A stub axle on the side of a mobile robot's frame carries a swinging wheel arm, and this part holds that axle against a 3 mm steel web. From the axle's centre, the floor plate's top is 44 mm below, with a slot 30.3 mm long and 15.3 mm wide through its 5 mm thickness, centred 45 mm toward the robot's middle. A cross rib meets the web's far side 58 to 64 mm toward the middle at two of the places, and 13 to 19 mm the other way at the other two. The axle has a 39.8 mm spigot 8 mm long and a 78 mm flange with eight M6 screws on a 67 mm circle. Its load is up to 6 kN, 107 mm out from the web. A castor sweeps to within 60 mm on the side away from the middle. Nothing can be machined once the frame is welded; 600 a year.

Since the welded frame is never machined, the bore and threads have to be finished while the part is loose. A flat S355 plate, laser-cut, then bored, drilled and tapped, allows that.

It is 15 mm thick, which gives the M6 screws more than two diameters of thread. The load acts 92 mm beyond its face, so the moment is 6 × 92 = 552 N m. Shared round the circle, the most loaded screw sees about 4 × 552 / (8 × 0.067) = 4.1 kN.

The 3 mm web alone would bend under that moment. The plate therefore reaches 70 mm toward the middle and 40 mm the other way, and overlaps the cross rib at all four places. A 30 mm tenon fits the floor's slot. The 40 mm bore leaves the spigot 0.2 mm of play.

CAD program (CadQuery, mm):

```python
"""Axle seat. Tenoned into the floor plate and welded to the web, it reaches along to the rib that takes the axle's moment. Built about the pivot, x toward the robot's middle."""

import cadquery as cq

FLOOR_Z = 40
FLOOR_T = 5
UNDER_SHROUD = 112
TENON = 30
PIVOT_Z = 84
AXLE_D = 40
AXLE_SEAT = (40, 70, 38, 15)
AXLE_TENON = 45
AXLE_PCD = 67

(end, middle, top, t), foot = AXLE_SEAT, FLOOR_Z - PIVOT_Z

tenon = cq.Workplane("XY").box(TENON, 2 * FLOOR_T - 1, t).translate((AXLE_TENON, foot, 0))

seat = (
    cq.Workplane("XY")
    .polyline([(-end, foot), (middle, foot), (middle, UNDER_SHROUD - PIVOT_Z), (end / 2, top), (-end, top)])
    .close()
    .extrude(t / 2, both=True)
    .edges("|Z").edges(">X").edges(">Y").fillet(4)
    .edges("|Z").edges(">Y").fillet(20)
    .union(tenon)
    .faces(">Z").workplane(origin=(0, 0, 0))
    .hole(AXLE_D)
    .polarArray(AXLE_PCD / 2, 22.5, 360, 8)
    .hole(6)
)

result = seat
```
